Pouches 250 mm wide, 30 mm high and 1 kg slide into a vibrating tray up to 25 mm off line, and this guide on the far side must help to bring them within 8 mm of the middle before a robot picks them from above. From the tray's mouth and centreline, the stainless floor is flat to 138 mm out and then slopes up to 28 mm high at 168 mm; the end wall stands at 313 mm, and a chute comes down at 15.5° to meet the floor at 117 mm. The chute's edge follows the guide from there until it is 150 mm out, and then runs straight. Shaking at 50 Hz reaches about 2.4 g, the room is a dry food packing room, and 300 guides are needed a year.

The guide is one strip of 2 mm stainless sheet, laser cut and bent once, so it can be welded to the tray. Its straight lane stands 132 mm from the centreline and leaves a 125 mm half pouch 7 mm of play. Toward the mouth it opens by 14.5° to 163 mm, enough for a pouch 38 mm off line.

The lane is 30 mm high, level with the pouch, which leaves the space above free for the gripper. At the mouth the chute's surface is already about 34 mm up. There the wing rises to 76 mm and still stands some 41 mm above the chute.

The wing also passes over the tray's sloping side, so its lower edge climbs from the floor to 29 mm. At 2.4 g a pouch pushes with about 1 × 2.4 × 9.81 = 24 N, little for the lane, which is welded along its foot. The wing stands clear of the sloping side, so it is welded to the chute's edge instead, as far as that follows it. Its last 52 mm stand free. A push at the tip bends them with 24 × 52 = 1248 N mm, and the section there, 48 mm high, bears that at 1248 / (48 × 2² / 6) = 39 N/mm², far below the 200 or so at which stainless yields.

The model, in build123d:

```python
"""Far tray guide."""

import math
from functools import cache
from build123d import *

def both(size):
    return (-size, size)


POUCH = (190, 250, 30)  # length along the flow, width and height
SHEET_T = 2
TRAY_X = (205, 518)
TRAY_HALF = 168
LANE_HALF, LANE_X, LANE_H, LANE_LIFT = (163, POUCH[1] / 2 + 7), 325, (76, 30), 29


def prism(sketch, z0, z1, mode=Mode.ADD):
    add([Solid.extrude(face.moved(Pos(0, 0, z0)), (0, 0, z1 - z0)) for face in sketch.faces()], mode=mode)


def folded(path, thickness, xs):
    """Bent sheet between the two x: path is its middle line in (y, z), and every bend has a radius of one thickness."""
    ways = [(Vector(b) - Vector(a)).normalized() for a, b in zip(path, path[1:])]
    sides = [Vector(-w.Y, w.X) for w in ways]
    mitres = [(a + b) / (1 + a.dot(b)) * (thickness / 2) for a, b in zip(sides[:1] + sides, sides + sides[-1:])]
    left, right = ([Vector(p) + m * s for p, m in zip(path, mitres)] for s in (1, -1))
    with BuildSketch(Plane.YZ.offset(xs[0])) as section:
        Polygon(*[(p.X, p.Y) for p in left + right[::-1]], align=None)
        for k in range(1, len(path) - 1):
            inner, outer = (left[k], right[k]) if ways[k - 1].cross(ways[k]).Z > 0 else (right[k], left[k])
            fillet(section.vertices().sort_by_distance(inner)[0], thickness)
            fillet(section.vertices().sort_by_distance(outer)[0], 2 * thickness)
    extrude(section.sketch, xs[1] - xs[0], dir=(1, 0, 0))


TRAY_L = TRAY_X[1] - TRAY_X[0]
LANE_ANGLE = math.atan2(LANE_HALF[0] - LANE_HALF[1], LANE_X - TRAY_X[0])


def lane_path(side):
    mouth, lane = (side * (half + SHEET_T / 2) for half in LANE_HALF)
    return [(TRAY_X[0], mouth), (LANE_X, lane), (TRAY_X[1], lane)]


def tray_guide(side):
    """x runs up from the tray's floor, y along the flow, with the tray's mouth at y = 205, and z out from the centreline. The wing at the mouth rises over the tray's sloping side."""
    path, (high, low), wing = lane_path(side), LANE_H, (LANE_X - TRAY_X[0]) / math.cos(LANE_ANGLE)
    with BuildSketch() as waste:
        Polygon((low, TRAY_L), (low, -10), (high, 30 - wing), (high, TRAY_L), align=None)
        Polygon((0, -10), (0, -wing), (LANE_LIFT, -wing), align=None)
    with BuildPart() as guide:
        folded(path, SHEET_T, (0, high))
        with Locations(Pos(0, *path[1]) * Rot(-side * math.degrees(LANE_ANGLE), 0, 0)):
            prism(waste.sketch, *both(TRAY_HALF), Mode.SUBTRACT)
    return guide.part


@cache
def make_far_tray_guide():
    return tray_guide(1)


result = make_far_tray_guide()
```
